- Holds and shelters a motor's speed controller under the arm tip of a delivery drone.
- Datum: rotor axis, x outward along the arm, z = 0 at the flat underside of the motor mount.
- The mount has four tapped M2.5 holes at x −67.5 and −33.5, y ±15.
- The controller is 50 × 24 × 8 mm and 32 g, potted and waterproof to IP65. It is taped up against the roof, centred at x −55, and gives off heat.
- Its leads come back from the motor side, between y −10 and +10, about 6 mm below the mount.
- A slotted lid closes the underside, with holes for 2.2 mm tapping screws at x −82 and −25, y ±20.5.
- Outdoors, light rain, propeller wash.
- 150 a year.

The box must hang from four given screws, leave air round a warm controller and let a bundle of leads in. At 150 a year I print it in PA12, which needs no tool.

- The M2.5 screw heads sit inside, beside the controller. They reach from y 12.75 to 17.25, so the inside is 35.8 mm wide: 0.75 mm to the controller and 0.65 mm to the wall.
- Walls and roof are 1.6 mm. With 13.5 mm of height, 3.9 mm of air stays under the controller, over the lid's slots.
- The lid's screws bite into 7 mm posts with 1.7 mm holes. The posts stand mostly outside the walls, so they take hardly any room from the inside.
- The outer end is open over 26 mm, below the roof. The leads pass straight in, and the lid can come off without unthreading them.

The part in CadQuery (millimetres):

```python
"""Tip box. Holds a speed controller under the mount; the roof is at z = 0."""

import cadquery as cq

BOTH = (-1, 1)
M25_CLEAR = 2.7
MOUNT_SCREWS = [(x, s * 15) for x in (-67.5, -33.5) for s in BOTH]
POD_SPAN = (-88, -20)
POD_W = 39
POD_H = 13.5
POD_WALL = 1.6
POD_SCREWS = [(x, s * 20.5) for x in (-82, -25) for s in BOTH]

inner, outer = POD_SPAN
length = outer - inner
middle = (inner + outer) / 2
floor = cq.Workplane("XY", origin=(0, 0, -POD_H))

cavity = (
    floor.center(middle, 0)
    .rect(length - 2 * POD_WALL, POD_W - 2 * POD_WALL)
    .extrude(POD_H - POD_WALL)
    .edges("|Z")
    .fillet(2.4)
)
screw_posts = floor.pushPoints(POD_SCREWS).circle(7 / 2).extrude(POD_H)
end_opening = floor.center(outer - 3 / 2, 0).rect(3, 26).extrude(POD_H - POD_WALL)

result = (
    floor.center(middle, 0)
    .rect(length, POD_W)
    .extrude(POD_H)
    .edges("|Z")
    .fillet(4)
    .cut(cavity)
    .union(screw_posts)
    .cut(end_opening)
    .copyWorkplane(cq.Workplane("XY"))
    .pushPoints(POD_SCREWS)
    .hole(1.7)
    .copyWorkplane(cq.Workplane("XY"))
    .pushPoints(MOUNT_SCREWS)
    .hole(M25_CLEAR)
)
```
